Under a buoy's flat bottom, this part forms a dry room for the plugs and coiled leads of three water probes, whose holder is pushed in from below and sealed by an O-ring on a 60 mm bore. Taking the bottom's outer face as datum and the part's own axis as centre, three M5 screws go up into the hull at radius 43 mm, and a 14 mm lead hole lies 17 mm off centre; the holder reaches to 102 mm below the datum, with plugs to 56 mm and the leads' slack, coiled 53 mm wide, above them. A protective pipe of 69 mm bore slips over the lower end and is held by three M4 screws that pass on into the holder; it must keep out sea water at 1 m, and 24 are needed a year.

The room has to be round for the holder's seal, deep enough for plugs and coils, and unharmed by sea water. PVC needs no coating there, and the part is turned and bored from both ends.

It is 135 mm deep with a 60 mm bore and 6 mm walls. The mouth is opened to 62 mm for the first 12 mm and then narrows at 20°. Without that, the holder's O-ring would scrape over the edges of the three cross holes on its way in.

On top, a 100 x 12 mm flange takes the M5 screws outside a face seal. A 64 x 3 mm O-ring lies in a groove 2.3 mm deep, squeezed by 23%. Outside water presses it on the groove's inner wall, and the off-centre lead hole stays well inside it.

At the lower end a 68.6 mm spigot, 14 mm long, centres the protective pipe, with 4.5 mm holes half way up for its screws.

The part in FreeCAD (millimetres):

```python
"""Probe head. Its lower end is at z = 0; the outer face of the buoy's bottom, the brief's datum, is at z = 135."""

import math
import FreeCAD as App
import Part
from FreeCAD import Vector


def sin(degrees):
    return math.sin(math.radians(degrees))


def cos(degrees):
    return math.cos(math.radians(degrees))


def tan(degrees):
    return math.tan(math.radians(degrees))


HEAD_D, HEAD_H, HEAD_FLANGE_D, HEAD_FLANGE_T, HEAD_SPIGOT_D, HEAD_SPIGOT_H = 72, 135, 100, 12, 68.6, 14
HEAD_ROOM_D, HEAD_MOUTH_D, HEAD_MOUTH_H, HEAD_LEAD_IN = 60, 62, 12, 20  # the wider mouth lets the holder's O-ring pass the screw holes; the lead-in is in degrees
HEAD_SEAL_BORE = 64
HEAD_GROOVE_W = 4
HEAD_GROOVE_H = 2.3
HEAD_SCREW_R = 43
PROBES = 3
HEAD_SCREW_START = 30
GUARD_SCREW_DROP = 7
CLEARANCE = {3: 3.4, 4: 4.5, 5: 5.5, 6: 6.6, 8: 9, 10: 11}


def polar(r, bearing):
    return (r * cos(bearing), r * sin(bearing))


def circle_of(r, count, start=0):
    return [polar(r, start + 360 * k / count) for k in range(count)]


HEAD_SCREW_SPOTS = circle_of(HEAD_SCREW_R, PROBES, HEAD_SCREW_START)
GUARD_SCREW_BEARINGS = [HEAD_SCREW_START + 360 / PROBES * k for k in range(PROBES)]  # between the probes

GUARD_SCREW_Z = HEAD_SPIGOT_H - GUARD_SCREW_DROP
HEAD_BORE_Z = HEAD_MOUTH_H + (HEAD_MOUTH_D - HEAD_ROOM_D) / 2 / tan(HEAD_LEAD_IN)

section = [
    (HEAD_MOUTH_D / 2, 0),
    (HEAD_SPIGOT_D / 2 - 1, 0),
    (HEAD_SPIGOT_D / 2, 1),
    (HEAD_SPIGOT_D / 2, HEAD_SPIGOT_H),
    (HEAD_D / 2, HEAD_SPIGOT_H),
    (HEAD_D / 2, HEAD_H - HEAD_FLANGE_T),
    (HEAD_FLANGE_D / 2, HEAD_H - HEAD_FLANGE_T),
    (HEAD_FLANGE_D / 2, HEAD_H),
    # the water presses the O-ring on the groove's inner wall
    (HEAD_SEAL_BORE / 2 + HEAD_GROOVE_W, HEAD_H),
    (HEAD_SEAL_BORE / 2 + HEAD_GROOVE_W, HEAD_H - HEAD_GROOVE_H),
    (HEAD_SEAL_BORE / 2, HEAD_H - HEAD_GROOVE_H),
    (HEAD_SEAL_BORE / 2, HEAD_H),
    (HEAD_ROOM_D / 2, HEAD_H),
    (HEAD_ROOM_D / 2, HEAD_BORE_Z),
    (HEAD_MOUTH_D / 2, HEAD_MOUTH_H),
]
outline = Part.makePolygon([Vector(r, 0, z) for r, z in section + section[:1]])
head = Part.Face(outline).revolve(Vector(0, 0, 0), Vector(0, 0, 1), 360)

holes = [Part.makeCylinder(CLEARANCE[5] / 2, HEAD_H, Vector(x, y, 0)) for x, y in HEAD_SCREW_SPOTS]
for bearing in GUARD_SCREW_BEARINGS:
    x, y = polar(HEAD_SPIGOT_D / 2 + HEAD_SPIGOT_H / 2, bearing)
    holes.append(Part.makeCylinder(CLEARANCE[4] / 2, HEAD_SPIGOT_H, Vector(x, y, GUARD_SCREW_Z), Vector(-x, -y, 0)))
head = head.cut(holes)

result = head
Part.show(result)
```
